A slim six-cell lithium battery slides down into a dock on a walking exoskeleton; this part closes its tub and is the face that the dock grips. From the middle of that face, with x right, y up and z into the pack, it meets: the tub's rim, 168 × 77 mm with 1.8 mm walls and a finger notch 28 mm wide and 8.5 mm deep at the top; two cell holders, 4.1 mm inside the rim near y ±32, under a 0.5 mm insulating sheet whose cut corners leave them bare beyond x ±42.5; a 22 × 8 mm contact block at (30, −26.1), round which the dock's foam gasket stands 0.65 mm proud; four dock hooks, 16 mm long at y 24.5 and −21.5, with a gap from z −0.2 to 2.2 that reaches x ±87.6; and a dock rib 2.4 mm wide, up to z 0.8, at x −45, y 6.5 to 22.5, which must keep an upturned pack out. A dock catch 32 mm wide closes over its top edge up to z 0.7, the contacts push it off with about 17 N, and 500 are made a year.

With lithium cells behind it, the lid is moulded in flame-rated PC-ABS V0 and bonded to the tub. At 2 mm thick it has 0.2 mm of play on either side in the hooks' 2.4 mm gap.

Its side edges stand 3.3 mm out beyond the tub and serve as rails, so the 17 N of the contacts goes straight into the hooks. Ramps 6 mm long at their lower ends lead them in. A ramp 32 mm wide at the lower edge rides up onto the contact gasket instead of catching it. A groove 3.4 mm wide, open at the bottom, lets the dock's rib pass; an upturned pack has no groove there and stops.

Inside, a thin lip centres the lid in the rim. Four ribs end 0.05 mm short of the cell holders and keep them down. A tongue 27.8 mm wide closes the tub behind the finger notch.

CAD program (CadQuery, mm):

```python
"""Battery lid. The middle of its flat face, the brief's datum, lies at (0, -16.5, 19); the axes point the same way."""

import cadquery as cq

LEFT, RIGHT = -1, 1
SIDES = (LEFT, RIGHT)
DRAFT = 0.75
FRAME_DEPTH = 16.6
FRAME_W = 84
CONTACT_AT = (30, -42.6)
CONTACT_SIZE = (22, 8)
DOCK_Z = FRAME_DEPTH + 2.2
DOCK_PLAY = 0.2
RAIL_W = 3.3
RAIL_RAMP = (6, 1)
KEY_X, KEY_Y, KEY_W, KEY_H = -45, (-10, 6), 2.4, 0.8            # the rib that keeps an upturned battery out
LEAD_IN = (32, 3, 0.9)
PACK_H = 77
PACK_Y = -16.5
PACK_T = 32
PACK_WALL = 1.8
PACK_LID = 2
LID_FACE = DOCK_Z + DOCK_PLAY
TUB_Z, PACK_Z = LID_FACE + PACK_LID, LID_FACE + PACK_T
GRIP_W, GRIP_Z = 28, TUB_Z + 8.5
HOLDER_R = 11.9
HOLDER_SEAT = 0.3
CELL_Z = PACK_Z - PACK_WALL - HOLDER_SEAT - HOLDER_R
LID_RIB, LID_RIB_AT = (10, 1.3), (49.5, 32)                     # four ribs of the lid keep the holders down, in the sheet's cut corners


def level(z, x=0, y=0):
    return cq.Workplane("XY", origin=(x, y, z))


def pack_block(inset, height):
    return (
        level(TUB_Z, y=PACK_Y)
        .rect(2 * (FRAME_W - inset), PACK_H - 2 * inset)
        .extrude(height)
        .edges("|Z")
        .fillet(7 - inset)
    )


def face_reliefs():
    """In the lid's flat face: the ramp that rides onto the contacts' gasket, and the groove for the dock's key."""
    (width, length, height), low = LEAD_IN, PACK_Y - PACK_H / 2
    ramp = (
        cq.Workplane("YZ", origin=(CONTACT_AT[0], 0, 0))
        .polyline([(low, LID_FACE), (low + length, LID_FACE), (low, LID_FACE + height)])
        .close()
        .extrude(width / 2, both=True)
    )
    groove = level(LID_FACE, KEY_X - KEY_W / 2 - 0.5, low).box(
        KEY_W + 1, KEY_Y[1] + 1 - low, KEY_H + DOCK_PLAY, centered=False
    )
    return ramp.union(groove)


def make_battery_lid():
    top, low, (length, rise) = PACK_Y + PACK_H / 2, PACK_Y - PACK_H / 2, RAIL_RAMP

    # its side edges are the rails, whose lower ends are ramps
    lid = (
        level(LID_FACE, y=PACK_Y)
        .rect(2 * (FRAME_W + RAIL_W), PACK_H)
        .extrude(PACK_LID)
        .edges("|Z")
        .fillet(4)
    )
    lid = lid.cut(
        level(LID_FACE, *CONTACT_AT)
        .rect(CONTACT_SIZE[0] + 0.4, CONTACT_SIZE[1] + 0.4)
        .extrude(PACK_LID)
    )
    for side in SIDES:
        lid = lid.cut(
            cq.Workplane("YZ", origin=(side * FRAME_W, 0, 0))
            .polyline([(low, TUB_Z - rise), (low + length, TUB_Z), (low, TUB_Z)])
            .close()
            .extrude(side * RAIL_W)
        )
    lid = lid.cut(face_reliefs())

    lid = lid.union(pack_block(PACK_WALL + 0.15, 1.5).cut(pack_block(PACK_WALL + 1.3, 1.5)))
    lid = lid.union(
        level(TUB_Z, y=PACK_Y)
        .rarray(2 * LID_RIB_AT[0], 2 * LID_RIB_AT[1], 2, 2)
        .rect(*LID_RIB)
        .extrude(CELL_Z - HOLDER_R - TUB_Z - 0.05, taper=DRAFT)
    )
    # floor of the finger recess
    lid = lid.union(
        level(TUB_Z, y=top - PACK_WALL + 0.2)
        .rect(GRIP_W - 0.2, 1.4)
        .extrude(GRIP_Z - TUB_Z - 0.1, taper=DRAFT)
    )
    for side in SIDES:
        lid = lid.cut(
            cq.Workplane("XZ", origin=(0, top, 0))
            .polyline([
                (side * (GRIP_W / 2 - 0.1), TUB_Z),
                (side * (GRIP_W / 2 - 0.6), GRIP_Z),
                (side * (GRIP_W / 2 + 1), GRIP_Z),
            ])
            .close()
            .extrude(5)
        )
    return lid


result = make_battery_lid()
```
